Behind the turning column of a welding robot lies a wiring box, open at the top by 96 mm front to back and 150 mm across, and this lid closes it against dust and splashes to IP54. The wiring carries 220 V, so a metal lid must be earthed to the box. From the opening's centre, the flat seat reaches 15 mm past the edge at the rear, 18 mm at the sides and only about 8 mm in front, where a motor stands close by; a 1 mm rubber seal lies on it. Two motor leads, 9 and 6 mm thick with 17 mm plugs already on, come up through the lid 27 mm ahead of the centre, 36 and 61 mm to one side, and each is held by a split bush made for an 18 mm hole; 400 a year.

This is a plain 2 mm DC01 sheet, laser cut and powder coated, 119 × 184 mm with R23 corners to follow the seat.

The two leads pass Ø18 holes, which let the 17 mm plugs through, so the harness can be made up beforehand. The split bushes then close round the leads. The holes are 25 mm apart.

Six M5 screws hold the lid: two at the rear and two along each side. A serrated washer under each head bites through the powder coat and earths the lid through its screw, since the rubber seal insulates it from the box. The front has none, because a 5.5 mm hole in an 8 mm seat would leave little more than 1 mm on each side. The front edge therefore relies on the sheet's stiffness between the foremost side screws, 166 mm apart. That is not enough. Where the screws squeeze the seal by 0.2 mm, even the sheet's whole 119 mm depth, bending as one beam over that span, presses the 8 mm seat with only about 0.04 MPa, which squeezes solid rubber by some 0.01 mm. Neither sheet nor casting is that flat, so the lid as drawn does not seal to IP54 in front. A 3 mm bead of silicone sealant must go on both faces of the seal, round the front from one foremost side screw to the other, and be renewed whenever the lid comes off. If the splash test shows a leak, that is the place to look first.

The part in CadQuery (millimetres):

```python
"""Turret lid. The origin lies on the robot's turning axis, x pointing forward, so the opening's centre is at x = -130; the lid's underside is z = 0."""

import cadquery as cq

CLEAR = {3: 3.4, 4: 4.5, 5: 5.5, 6: 6.6, 8: 9, 10: 11, 14: 15.5, 16: 18}

GRIP_HOLE = 18
LID_TAPS = [(x, s * y) for x, y in ((-186, 45), (-157, 83), (-104, 83)) for s in (-1, 1)]
LID_SHEET, LID_SIZE, LID_X, LID_CORNER = 2, (119, 184), -133, 23
LID_GRIPS = [(-103, 36), (-103, 61)]

result = (
    cq.Workplane("XY")
    .box(*LID_SIZE, LID_SHEET, centered=(True, True, False))
    .translate((LID_X, 0, 0))
    .edges("|Z")
    .fillet(LID_CORNER)
    .faces(">Z")
    .workplane(origin=(0, 0, 0))
    .pushPoints(LID_TAPS)
    .hole(CLEAR[5])
    .faces(">Z")
    .workplane(origin=(0, 0, 0))
    .pushPoints(LID_GRIPS)
    .hole(GRIP_HOLE)
)
```
